- The half of a toy robot's right arm that faces the body. The arm holds a gun and is posed by hand.
- Datum: the shoulder axis on the arm's seam plane; x back, y up, z toward the body.
- Outer half: bosses 5.5 mm across end at the seam at (5.5, −23) and (3.5, −41.5), for 2.6 by 8 mm tapping screws driven from this side. A 3 mm pin at (−4.5, −59) stands 2 mm past the seam.
- Gun: its grip fills the outer hand up to the seam, tilted by 22 degrees.
- Shoulder peg: 10 mm round with a flat 4.2 mm from its centre, which faces 30 degrees forward of straight down. It enters from z = 5 to 1.5 and turns the arm against up to 50 mN m. At both ends of the arm's half turn a lug on the peg meets a stop in the torso; there the joint must bear a child's twist of 0.45 N m.
- Two wires run through the peg's 6 mm bore and down the arm.
- Elbow trim: 13 mm high, centred at y = −31. It reaches z = 2.5 and lies ahead of x = −0.5.
- Torso: its shoulder face is at z = 5; elsewhere it stays beyond z = 11.
- Metal look; 100,000 a year.

This half closes the arm, carries the shoulder's torque and hides the screws on the body side. It is moulded in ABS with a 1.6 mm wall and metallised to match the rest.

The shoulder is a disc 38 mm across that ends at z = 5, against the torso. Inside it a boss takes the peg in a seat with the same flat, so while the arm is posed the flat carries the torque and the cement only keeps the peg in. At a stop, 0.45 N m on the flat alone would press its edge with about 50 MPa, more than ABS bears, so there the cement must help: its 90 mm² round the peg, 5 mm from the axis, would take the whole twist at 1 MPa. The seat opens outward, so it must be masked from the metallising, or the cement grips only the film. The 6 mm hole goes on through the boss for the wires.

Two 8.2 mm tubes lead the screws down to 1.5 mm floors, which leaves 6.5 mm of each screw in the outer half. The tubes' ends lap 0.8 mm over the bosses and locate the halves at the arm. At the hand a 3.35 mm socket takes the pin.

Three curled fingers lie at the gun's 22 degrees and reach z = 7.5, clear of the torso. Solid down to the hand's hollow at z = 3.4, they would be 4.1 mm thick on a 1.6 mm wall and would sink, which the metal look shows up. So the hollow follows the fingers 1.6 mm under their surface, up to z = 5.9 in the middle one, and rises to z = 4.3 under the grooves between them. It does so above the pin's socket too: a 1.6 mm slit in the lower side of the socket's boss lets the mould's core in, and is too narrow for the pin. The socket itself stays at z = 4.5: taken to 5.9 at its full width, it would leave only 0.5 mm at the grooves between the fingers. A notch on the seam lets the elbow trim in.

The part in FreeCAD (millimetres):

```python
"""Right arm inner."""

import math

import FreeCAD as App
import Part
from FreeCAD import Vector

THIN = 1.6
DRAFT, BORE_DRAFT, SKIN_DRAFT = 1.0, 0.6, 2.0
BOND = 0.05  # the gap that cement fills
PLAY = 0.1
CLEAR_D = 2.9
BOSS_D = 5.5
HEAD_ROOM_D = 5.6
TUBE_D = 8.2
TUBE_FLOOR, TUBE_LAP = 1.5, 0.8  # under the screw's head; how far the tube's end laps over the boss
STUB_X = 39
ARM_X = 44  # the seam
ARM = [(-57, -10.5, 1, 3.5, 3), (-49, -9.5, 7, 6, 3), (-39, -7, 12.5, 6.5, 3), (-31, -5, 15, 6.5, 3),
       (-23, -6.5, 14.5, 5.5, 3), (-14, -10.5, 13.5, 4.5, 3), (-6, -12, 12, 4, 3)]
HAND = (-4.5, -59, 9.5)  # centre, radius
RING_R, PALM_DEPTH = 19, 5
FINGER_PITCH, FINGER_L, FINGER_DEPTH = 4.2, 13, 7.5
ARM_SCREWS, HAND_PIN_D = [(5.5, -23), (3.5, -41.5)], 3
ELBOW_Y = -31
ELBOW_H = 13
ELBOW_SEAT = -0.5
ELBOW_IN = 2.5
ARM_RIBS = (7, 11, 2.2, 3.6, 0.6)  # inside the elbow: middle, length, width, pitch, height
PEG_D = 10
PEG_BORE = 6
PEG_FLAT = 4.2
ARM_RANGE = (-30, 150)
GUN_TILT = 22


def tan(degrees):
    return math.tan(math.radians(degrees))


def post(x, y, start, end, d, draft=BORE_DRAFT):
    """A round post or pin along Z, d across at its start; it narrows toward its end, or widens if draft is negative."""
    base, way = Vector(x, y, start), Vector(0, 0, end - start)
    length = abs(end - start)
    if draft:
        return Part.makeCone(d / 2, d / 2 - length * tan(draft), length, base, way)
    return Part.makeCylinder(d / 2, length, base, way)


def rectangle(x0, x1, y0, y1, z, radius=0):
    """A closed outline at height z, with corners of that radius."""
    if not radius:
        return Part.makePolygon([Vector(x0, y0, z), Vector(x1, y0, z), Vector(x1, y1, z), Vector(x0, y1, z), Vector(x0, y0, z)])
    centres = [(x1 - radius, y1 - radius), (x0 + radius, y1 - radius), (x0 + radius, y0 + radius), (x1 - radius, y0 + radius)]
    arcs = [Part.makeCircle(radius, Vector(cx, cy, z), Vector(0, 0, 1), 90 * i, 90 * i + 90) for i, (cx, cy) in enumerate(centres)]
    edges = []
    for arc, following in zip(arcs, arcs[1:] + arcs[:1]):
        edges += [arc, Part.makeLine(arc.Vertexes[-1].Point, following.Vertexes[0].Point)]
    return Part.Wire(edges)


def block(x0, x1, y0, y1, start, end, radius=0, draft=DRAFT, edge=0):
    """A pad, rib or pocket along Z, with corners of that radius; edge rounds its far end."""
    inset = abs(end - start) * tan(draft)
    near = rectangle(x0, x1, y0, y1, start, radius)
    far = rectangle(x0 + inset, x1 - inset, y0 + inset, y1 - inset, end, radius - inset if radius else 0)
    solid = Part.makeLoft([near, far], True, True)
    if edge:
        solid = solid.makeFillet(edge, [e for e in solid.Edges if abs(e.CenterOfMass.z - end) < 0.01])
    return solid


def dome(radius, height):
    """Half an ellipsoid about Z."""
    arc = Part.BezierCurve()
    arc.setPoles([Vector(radius, 0, 0), Vector(radius, 0, height), Vector(0, 0, height)])
    arc.setWeight(2, math.sqrt(0.5))
    profile = Part.Wire([arc.toShape(),
                         Part.makeLine(Vector(0, 0, height), Vector(0, 0, 0)),
                         Part.makeLine(Vector(0, 0, 0), Vector(radius, 0, 0))])
    return Part.Face(profile).revolve(Vector(0, 0, 0), Vector(0, 0, 1), 360)


def count_to(values, limit):
    """How many of the rising values are not above the limit."""
    return sum(value <= limit for value in values)


def run_along(points):
    """The distance from the first point to each point, along the points."""
    run = [0]
    for a, b in zip(points, points[1:]):
        run.append(run[-1] + math.dist(tuple(a), tuple(b)))
    return run


def row_at(rows, y):
    """The row at height y, on curves that pass through the given rows and never overshoot them."""
    k = min(max(count_to([r[0] for r in rows], y) - 1, 0), len(rows) - 2)
    step = rows[k + 1][0] - rows[k][0]
    t = min(max((y - rows[k][0]) / step, 0), 1)
    beyond, out = y - rows[k][0] - t * step, []
    for i in range(1, len(rows[0])):
        rates = [(rows[j + 1][i] - rows[j][i]) / (rows[j + 1][0] - rows[j][0]) for j in (max(k - 1, 0), k, min(k + 1, len(rows) - 2))]
        p, q = (2 * a * b / (a + b) if a * b > 0 else 0 for a, b in zip(rates, rates[1:]))
        out.append((1 + 2 * t) * (1 - t) ** 2 * rows[k][i] + t * t * (3 - 2 * t) * rows[k + 1][i]
                   + t * (1 - t) * step * ((1 - t) * p - t * q) + beyond * rates[1])
    return out


def spline(points, first, last):
    """A smooth cubic curve that reaches point k at parameter k, with the given derivatives at its ends."""
    n = len(points) - 1
    ratios, parts = [0.0], [first]
    for i in range(1, n):
        ratio = 1 / (4 - ratios[-1])
        parts.append(((points[i + 1] - points[i - 1]) * 3 - parts[-1]) * ratio)
        ratios.append(ratio)
    slopes = [last]
    for i in range(n - 1, -1, -1):
        slopes.append(parts[i] - slopes[-1] * ratios[i])
    slopes = slopes[::-1]
    third = 1 / 3
    poles = [points[0], points[0] + slopes[0] * third]
    for i in range(1, n):
        poles.append((points[i] + slopes[i] * third) * 2 - (points[i + 1] - slopes[i + 1] * third))
    poles += [points[n] - slopes[n] * third, points[n]]
    curve = Part.BSplineCurve()
    curve.buildFromPolesMultsKnots(poles, [4] + [1] * (n - 1) + [4], [float(k) for k in range(n + 1)], False, 3)
    return curve.toShape()


def section(rows, y, grow):
    """The D-shaped outline at height y of rows (height, x0, x1, depth, fullness), grown square to the skin."""
    near = [(row_at(rows, y + grow * math.sin(a)), grow * math.cos(a)) for a in map(math.radians, range(-80, 81, 5))]
    left, right, depth = ((max if grow > 0 else min)(way * r[i] + g for r, g in near) for i, way in enumerate((-1, 1, 1)))
    mid, half, power, steps = (right - left) / 2, (right + left) / 2, 2 / row_at(rows, y)[3], 14
    lean, fine = depth * tan(SKIN_DRAFT), []
    for k in range(201):
        c, rise = math.cos(k * math.pi / 200), math.sin(k * math.pi / 200) ** power if k < 200 else 0
        fine.append(Vector(mid + (half - lean * rise) * math.copysign(abs(c) ** power, c), y, depth * rise))
    run = run_along(fine)
    points = [fine[0]]
    for k in range(1, steps):
        s = run[-1] * k / steps
        i = count_to(run, s) - 1
        points.append(fine[i] + (fine[i + 1] - fine[i]) * ((s - run[i]) / (run[i + 1] - run[i])))
    points.append(fine[-1])
    speed = run[-1] / steps / math.hypot(lean, depth)
    first, last = (Vector(-lean, 0, way * depth) * speed for way in (1, -1))
    return Part.Wire([spline(points, first, last), Part.makeLine(points[-1], points[0])])


def skin(rows, grow=0, low=None, high=None, step=4):
    """A smooth half body through rows, between two heights; its sections lie at even steps along its profile."""
    low, high = rows[0][0] if low is None else low, rows[-1][0] if high is None else high
    fine = []
    for k in range(201):
        y = low + (high - low) * k / 200
        fine.append((y, *row_at(rows, y)[1:3]))
    run = run_along(fine)
    count = max(round(run[-1] / step), 8)
    heights = [low, *(fine[count_to(run, run[-1] * k / count)][0] for k in range(1, count)), high]
    return Part.makeLoft([section(rows, y, grow) for y in heights], True, False, False, 8)


def clipped(solids, body):
    """Bosses and ribs, cut off where they leave a body above the seam."""
    room = Part.makeBox(300, 400, 40, Vector(-150, -200, -40))
    room = room.fuse(body).removeSplitter()
    return [inside for solid in solids for inside in solid.common(room).Solids]


def tube(x, y, joint):
    """The tube down which a screw goes; its end laps over the boss that it meets at Z = joint."""
    return post(x, y, joint - TUBE_LAP, 45, TUBE_D, -BORE_DRAFT)


def head_room(x, y, joint):
    return post(x, y, joint + TUBE_FLOOR, 50, HEAD_ROOM_D, -BORE_DRAFT)


def tube_holes(x, y, joint):
    return [head_room(x, y, joint), post(x, y, joint - 1, joint + 2, CLEAR_D, 0), post(x, y, joint, joint - 2, BOSS_D + 2 * PLAY, -8)]


def raised(rows, proud, prism, low, high):
    """The part of a prism that stands so far out of a skin."""
    return prism.common(skin(rows, proud, low, high, 3))


RING_H = ARM_X - STUB_X


def arm_body(grow=0):
    """Shoulder, arm and hand."""
    x, y, radius = HAND
    top = RING_H + grow
    ring = post(0, 0, 0, top, 2 * (RING_R + grow), 3)
    ring = ring.makeFillet(3 + grow, [e for e in ring.Edges if abs(e.CenterOfMass.z - top) < 0.01])
    palm = dome(radius + grow, PALM_DEPTH + grow).translated(Vector(x, y, 0))
    return ring.fuse(skin(ARM, grow)).fuse(palm).removeSplitter()


def elbow_notch():
    """The seat of the elbow trim, through the front of the arm."""
    low, high = ELBOW_Y - ELBOW_H / 2 - BOND, ELBOW_Y + ELBOW_H / 2 + BOND
    return block(-12, ELBOW_SEAT, low - 0.03, high + 0.03, 0, ELBOW_IN + BOND, draft=BORE_DRAFT)


def on_hand(solid):
    """A solid moved to the hand and turned with its grip."""
    place = App.Placement(Vector(HAND[0], HAND[1], 0), App.Rotation(Vector(0, 0, 1), -GUN_TILT))
    return solid.transformed(place.toMatrix())


def fingers(grow=0):
    """Three curled fingers, the middle one the longest; shrunk by the wall, they are the hollow under them."""
    radius = HAND[2]
    solids = []
    for k in (-1, 0, 1):
        w, h = FINGER_PITCH / 2 + 0.2 + grow, FINGER_L / 2 - abs(k) + grow
        finger = block(-w, w, -h, h, 0.5, FINGER_DEPTH - 0.4 * abs(k) + grow, 2.2 + grow, edge=1.9 + grow)
        solids.append(finger.translated(Vector(k * FINGER_PITCH, 0, 0)))
    if grow:  # the hollow also rises under the grooves between the fingers
        solids.append(block(-FINGER_PITCH, FINGER_PITCH, -4.2 - grow, 4.2 + grow, 1, FINGER_DEPTH - 1.6 + grow))
    return [on_hand(solid.translated(Vector(0, radius / 5, 0))) for solid in solids]


def hand_socket():
    return post(*HAND[:2], 0, 4.5, HAND_PIN_D + 0.35)


def peg_seat():
    """The seat of the shoulder peg's key: a round with a flat that faces -Y, turned to the end of the arm's range."""
    key = post(0, 0, 1.5, RING_H + 1, PEG_D + 2 * BOND, -BORE_DRAFT)
    key = key.common(block(-PEG_D, PEG_D, -PEG_FLAT - BOND, PEG_D, 1.5, RING_H + 1, draft=-BORE_DRAFT))
    return key.rotated(Vector(0, 0, 0), Vector(0, 0, 1), ARM_RANGE[0])


x, y, *_ = HAND
# Through this slit in the pin's boss the mould's core reaches the middle finger's hollow
slit = on_hand(block(-0.8, 0.8, -4, 1.4, -1, 8))
bosses = [post(x, y, 0, 20, HAND_PIN_D + 3, -DRAFT).cut(slit), post(0, 0, 0, 20, PEG_D + 3.4, -DRAFT)]

shell = arm_body()
for finger in fingers():
    shell = shell.fuse(finger)
middle, length, width, pitch, height = ARM_RIBS
for k in (-1, 0, 1):
    rib = block(-length / 2, length / 2, -width / 2, width / 2, 2, 9, 0.9, 2).translated(Vector(middle, ELBOW_Y + k * pitch, 0))
    shell = shell.fuse(raised(ARM, height, rib, ELBOW_Y - 8, ELBOW_Y + 8))
shell = shell.removeSplitter()
shell = shell.cut([arm_body(-THIN), *fingers(-THIN)])
shell = shell.fuse(clipped([*bosses, *[tube(*at, 0) for at in ARM_SCREWS]], [arm_body(-THIN / 2), *fingers(-THIN / 2)]))
shell = shell.removeSplitter()
for at in ARM_SCREWS:
    shell = shell.cut(tube_holes(*at, 0))
shell = shell.cut([hand_socket(), peg_seat(), post(0, 0, -1, RING_H, PEG_BORE, 0), elbow_notch()])

result = shell.removeSplitter()
Part.show(result)
```
